Users open and shut a vacuum valve with this hand knob, often in gloves, over about nine turns. It rises with the stem.

- It grips a brass insert 24 mm long, knurled at 17 mm diameter, with a groove 15 mm across and 3 mm wide that starts 13 mm from its lower end.
- An M5 set screw, 10 mm long, enters the insert from the side, 8 mm above the lower end. Its outer end lies 12.7 mm from the axis. It must be reachable with a key and should not catch the hand.
- With the valve shut, the insert's lower end is 4 mm above a bonnet 57 mm across. Fingers need at least 20 mm between bonnet and grip.
- Torque up to 1.5 N·m.
- Room at 5 to 60 °C; the valve's body below is baked to 150 °C.
- 3,000 a year, mid-priced.

Heat from the baked body rules out most cheap thermoplastics. I choose black phenolic, compression moulded round the insert, so that its knurl carries the torque and its groove stops it pulling out.

The grip is 60 mm across: 1.5 N·m then takes 1.5 / 0.03 = 50 N at the rim. Eight flutes about 2.8 mm deep give gloved fingers a hold.

A hub 19 mm long lifts the grip 23 mm above the bonnet when shut. The hub is 31 mm across at its foot, so the set screw's end is sunk about 3 mm inside it. Its 5.5 mm hole is drilled after moulding, which saves a slide in the mould.

The underside is cored by a ring 7 mm wide and 9 mm deep, to save material and curing time. At least 3 mm of wall is left behind the flutes. The sides have 1.5° of draft.

The model, in CadQuery:

```python
"""Knob. Z = 0 is the underside of the grip; the insert's lower end is at -HUB_H, and SET_Z and KEY_Z count up from there."""

from math import atan, cos, radians, sin, tan
import cadquery as cq

HUB_D = 31
HUB_H = 19
KNOB_D = 60
RIM_H = 12.5
DOME = 4
FLUTES, FLUTE_R, FLUTE_DEPTH, FLUTE_ROUND = 8, 8, 2.8, 2
KNOB_ROUND = 0.8
KNOB_DRAFT = 1.5
HOLLOW_W, HOLLOW_H = 7, 9
INSERT_D = 17
INSERT_L = 24
SET_Z = 8
SET_HOLE = 5.5
KEY_Z, KEY_W, KEY_D = 13, 3, 15  # groove that locks the insert in

lean, crown, r = tan(radians(KNOB_DRAFT)), RIM_H + DOME, KNOB_D / 2
hub = HUB_D / 2 + HUB_H * lean

knob_insert = (
    cq.Workplane("XY", origin=(0, 0, -HUB_H))
    .circle(INSERT_D / 2)
    .extrude(KEY_Z)  # knurled, drawn smooth
    .faces(">Z")
    .workplane()
    .circle(KEY_D / 2)
    .extrude(KEY_W)
    .faces(">Z")
    .workplane()
    .circle(INSERT_D / 2)
    .extrude(INSERT_L - KEY_Z - KEY_W)
)

# domed top, level at the crown
rim_r = r - RIM_H * lean
dome_r = (rim_r**2 + DOME**2) / (2 * DOME)
half = atan(DOME / rim_r)
knob = (
    cq.Workplane("XZ")
    .moveTo(0, 0)
    .lineTo(r, 0)
    .lineTo(rim_r, RIM_H)
    .threePointArc((dome_r * sin(half), crown - dome_r * (1 - cos(half))), (0, crown))
    .close()
    .revolve(360, (0, 0, 0), (0, 1, 0))
    .rotate((0, 0, 0), (0, 0, 1), 180 / FLUTES)
)

flute = cq.Solid.makeCone(
    FLUTE_R - crown * lean, FLUTE_R + crown * lean, 2 * crown, cq.Vector(0, 0, -crown)
)
flutes = (
    cq.Workplane("XY")
    .polarArray(r + FLUTE_R - FLUTE_DEPTH, 180 / FLUTES, 360, FLUTES)
    .eachpoint(lambda loc: flute.moved(loc))
)
knob = knob.cut(flutes)
knob = knob.edges().filter(lambda e: e.BoundingBox().zlen > RIM_H / 2).fillet(FLUTE_ROUND)
knob = knob.edges().filter(lambda e: e.BoundingBox().zlen < DOME / 2).fillet(KNOB_ROUND)

stem = cq.Solid.makeCone(HUB_D / 2, hub, HUB_H, cq.Vector(0, 0, -HUB_H))
knob = knob.union(cq.Workplane(obj=stem)).faces("<Z").edges().fillet(KNOB_ROUND)

# cored underside
hollow = (
    cq.Sketch()
    .push([(hub + 1 + HOLLOW_W / 2, HOLLOW_H / 2)])
    .trapezoid(HOLLOW_W, HOLLOW_H, 90 - 2 * KNOB_DRAFT)
    .reset()
    .vertices(">Y")
    .fillet(FLUTE_ROUND)
    .reset()
)
knob = knob.cut(cq.Workplane("XZ").placeSketch(hollow).revolve(360, (0, 0, 0), (0, 1, 0)))
knob = knob.cut(knob_insert)

set_hole = (
    cq.Workplane("XZ", origin=(0, 0, SET_Z - HUB_H)).circle(SET_HOLE / 2).extrude(-HUB_D)
)
result = knob.cut(set_hole)
```
